Six of these per side carry a tracked robot's track frame on its hull; 720 a year.

- The hull's outer face and the frame plate are 76 mm apart and parallel. The part fills that distance and sets it.
- From the hull side an M10 bolt reaches 16.5 mm into it. From the frame side an M10 screw or threaded pin reaches 15 mm.
- The part is fixed to the frame first, on the bench, and must not turn while either end is tightened to 20 N m.
- Some stand inside a tube whose nearest wall is 14.5 mm from the axis.
- Worst case, a 4 g landing: 580 N of shear, with both ends held square, and about 1.4 kN of pull.
- Wet, muddy surroundings.

Hexagon bar gives a spanner grip along the whole length without any milling, so I start from 19 mm bar in 6061-T6. It is sawn, faced to 76 mm, then drilled and tapped from both ends. Facing matters, because this length sets how squarely the frame sits on the hull.

Across its corners the bar measures 22 mm, which leaves 3.5 mm to the nearest tube wall.

An 8.5 mm hole runs right through, and each end is tapped M10 for 22 mm. That takes the longer bolt's 16.5 mm with room to spare.

The weakest section is at a tapped end, with 4.5 mm of metal at the flats. Shear of 580 N over half the length gives 22 N m, about 33 MPa in bending. The pull adds 1,400 / 234 = 6 MPa. Both are far below the alloy's yield. Anodising protects it from the wet.

The part in OpenSCAD (millimetres):

```openscad
// Frame standoff.

$fn = 96;

PITCH = 1.5;
TRACK_X = 342;
PIN_M = 10;
FRAME_GAP = 46;
FRAME_T = 5;
FRAME_OUT = FRAME_GAP / 2 + FRAME_T;
STANDOFF_FLATS = 19;
STANDOFF_TAP = 22;
HULL_X = 238;
OUTRIGGER_L = TRACK_X - FRAME_OUT - HULL_X;

eps = 0.01;

// A cylinder on the z axis.
module barrel(d, z0, z1) {
    translate([0, 0, z0])
        cylinder(d = d, h = z1 - z0);
}

module hexagon(flats, z0, z1) {
    translate([0, 0, z0])
        cylinder(d = flats / cos(30), h = z1 - z0, $fn = 6);
}

difference() {
    hexagon(STANDOFF_FLATS, 0, OUTRIGGER_L);
    barrel(PIN_M - PITCH, -eps, OUTRIGGER_L + eps);
    barrel(PIN_M, -eps, STANDOFF_TAP);
    barrel(PIN_M, OUTRIGGER_L - STANDOFF_TAP, OUTRIGGER_L + eps);
}
```
